We have to centre a small can motor on the wall that carries it, while its screw shaft passes through without touching. This piece does that, 20,000 times a year.

Take the wall's motor side as datum, on the shaft axis. The wall is 1.2 thick with a 4.5 H7 hole that has a 0.3 lead-in; a carriage touches its other side, so nothing may stand out there. The motor's 0.5 sheet bottom lies on the datum. It has a 10.4 opening, interrupted by five claws at 72°, the first 27° above the motor's terminals, each 2.4 wide, which bend up to form a bore of 8. Above the sheet lies a bobbin of 9.4 bore, with a 0.7 chamfer starting 0.5 from the datum. The rotor magnet begins 1.6 from the datum.

The shaft is an M3 thread, 2.96 across its crests. The piece carries no running load, but the can may reach 90 °C.

The piece only locates, so a moulded nylon bush is enough. A 4.54 mm spigot presses into the wall. At 0.9 mm long it ends 0.3 short of the carriage side.

On the motor side the claws leave free only five gaps in the opening. A plain disc would have to stay inside the 8 mm bore and locate on the claws. I use a 7.6 mm core with five lobes, 2.4 wide, that reach between the claws to 10.36 mm. They centre the opening's edge with 0.04 mm of play. That holds while the nylon is dry: in room air it swells by about 0.6%, 0.06 mm here, and the motor no longer goes on freely. The bushes must stay in sealed bags until they are fitted and the motor is on; later swelling only takes up the play and squeezes the lobes by some 0.02 mm. A can at 90 °C adds about 0.05 mm, as nylon grows more than steel; together that is 0.7% of the lobes' diameter, which they bear.

The lobed flange is 0.95 mm high, which keeps 0.65 from the magnet. A 0.4 mm chamfer on the lobes' ends leads the motor on from up to 0.42 mm off centre and keeps them clear of the bobbin by 0.17 mm along the axis. It runs out to the lobes' rim: if it stopped 0.15 mm short, it would lead the motor only to within 0.17 mm of centre, and the motor's sheet could catch on the flat that is left. The 3.3 mm bore clears the thread by 0.17 all round before pressing, so the shaft keeps to its own bearings.

The model, in CadQuery:

```python
"""Front bush. z = 0 is the wall's motor side, on the shaft's axis; z points into the motor, the spigot to -z, and x to the motor's terminals."""

import cadquery as cq

PRESS = 0.04  # interference of a moulded spigot
SEAT_D = 4.5  # the wall's hole
OPENING_D = 10.4  # between the claws' roots
CLAWS = 5  # round the opening; the motor makes 20 steps a turn
STEP_ANGLE = 360 / (4 * CLAWS)
YOKE_CLAW_ANGLE = STEP_ANGLE / 2  # of the motor's inner claws, half a step off x
CUP_CLAW_ANGLE = 2 * STEP_ANGLE - YOKE_CLAW_ANGLE  # of the opening's first claw, from x
PILOT_D = OPENING_D - 0.04
PILOT_H = 0.95
PILOT_CHAMFER = 0.4  # runs out to the lobes' rim, so that the motor's sheet can't catch
PILOT_CORE_D = 7.6
LOBE_W = 2.4
LOBE_R = 0.3
JOURNAL_CHAMFER = 0.2
FRONT_BORE = 3.3
FRONT_SPIGOT_L = 0.9


def pilot():
    """The lobed flange, from the wall's motor side up, with a lead-in on the lobes' ends."""
    r = PILOT_D / 2
    rim = cq.Workplane("XY").circle(r).extrude(PILOT_H).rotate((0, 0, 0), (0, 0, 1), CUP_CLAW_ANGLE)
    lead_in = (
        cq.Workplane("XZ")
        .polyline([(r - PILOT_CHAMFER, PILOT_H), (r + PILOT_CHAMFER, PILOT_H - 2 * PILOT_CHAMFER), (r + PILOT_CHAMFER, PILOT_H)])
        .close()
        .revolve(360, (0, 0, 0), (0, 1, 0))
    )
    return (
        cq.Workplane("XY")
        .circle(PILOT_CORE_D / 2)
        .extrude(PILOT_H)
        .polarArray(r, CUP_CLAW_ANGLE + 180 / CLAWS, 360, CLAWS)
        .rect(r, LOBE_W)
        .extrude(PILOT_H)
        .intersect(rim)
        .edges("|Z")
        .fillet(LOBE_R)
        .cut(lead_in)
    )


flange = pilot()
result = (
    cq.Workplane("XY")
    .circle((SEAT_D + PRESS) / 2)
    .extrude(-FRONT_SPIGOT_L)
    .faces("<Z")
    .edges()
    .chamfer(JOURNAL_CHAMFER)
    .union(flange)
    .faces("<Z")
    .workplane(origin=(0, 0, 0))
    .hole(FRONT_BORE)
)
```
